- Base of a water-cooled power switch: it carries the circuits and passes up to 4560 W of conduction loss, with any switching loss on top, into a cold plate that is flat within 0.05 mm.
- Datum: plate centre, x across, y along.
- Six ceramic-backed circuits, 51 x 59 mm, are soldered on top at x ±26, y 0 and ±61.5. The ceramic expands about 7 ppm/K.
- Eight M6 screws clamp the plate down at x ±62, y ±28.5 and ±85.5.
- A plastic housing sits on top. Its skirt leaves 137.8 x 187.8 mm with 6 mm corner radii.
- Four countersunk 3 mm screws with 5.6 mm heads hold the housing from below at x ±60, y ±57. Nothing may stand proud of the contact face.
- At most 1.2 kg.
- 20,000 a year.

The heat has to spread from small circuits before it reaches the water, so the plate is copper, nickel plated. At 137 x 187 x 5 mm it weighs about 1.07 kg; 8 mm would weigh about 1.75 kg.

The top stays flat for soldering. On cooling, the ceramics shrink less than the copper and would leave the underside hollow, away from the cold plate. The underside is therefore turned to a sphere of radius 8000, which stands 62²/16000 = 0.24 mm proud between the screw rows. How much of this remains after soldering must be measured.

The outline is blanked. The 7 mm fixing holes leave only 3 mm to the long edges, less than the thickness, so they are drilled rather than punched. Their lower rims have a 0.3 chamfer, which keeps burrs off the contact face.

The four 3.4 mm housing holes are countersunk deep enough to hold the heads 0.4 mm below the surface.

The model, in build123d:

```python
"""Baseplate."""

from math import sqrt
from build123d import *

BASE_W, BASE_L, BASE_T, BASE_R = 137, 187, 5, 6
CROWN_R = 8000  # the underside is convex, 0.24 between the rows of screws; soldering takes some of that away, and the screws are to take the rest
MOUNT_D, MOUNT_ROWS, MOUNT_PITCH = 7, 124, 57
MOUNT_CHAMFER = 0.3
SCREW_HEAD = 5.6
SCREW_HOLE = 3.4
SCREW_SUNK = 0.4
SCREW_X = 60
SCREWS = [(x * SCREW_X, y * MOUNT_PITCH) for x in (-1, 1) for y in (-1, 1)]
MOUNTS = [(row * MOUNT_ROWS / 2, row * k * MOUNT_PITCH) for row in (-1, 1) for k in (-1.5, -0.5, 0.5, 1.5)]


def crown(x, y):
    """How far the baseplate's underside has risen from its middle."""
    return CROWN_R - sqrt(CROWN_R**2 - x**2 - y**2)


with BuildPart() as plate:
    with BuildSketch():
        RectangleRounded(BASE_W, BASE_L, BASE_R)
    extrude(amount=BASE_T)
    with Locations((0, 0, CROWN_R)):
        Sphere(CROWN_R, rotation=(90, 0, 0), mode=Mode.INTERSECT)
    for places, d, sink in (MOUNTS, MOUNT_D, MOUNT_D / 2 + MOUNT_CHAMFER), (SCREWS, SCREW_HOLE, SCREW_HEAD / 2 + SCREW_SUNK):
        with Locations(*[Pos(x, y, crown(x, y)) * Rot(180, 0, 0) for x, y in places]):
            CounterSinkHole(d / 2, sink, counter_sink_angle=90)

result = plate.part
```
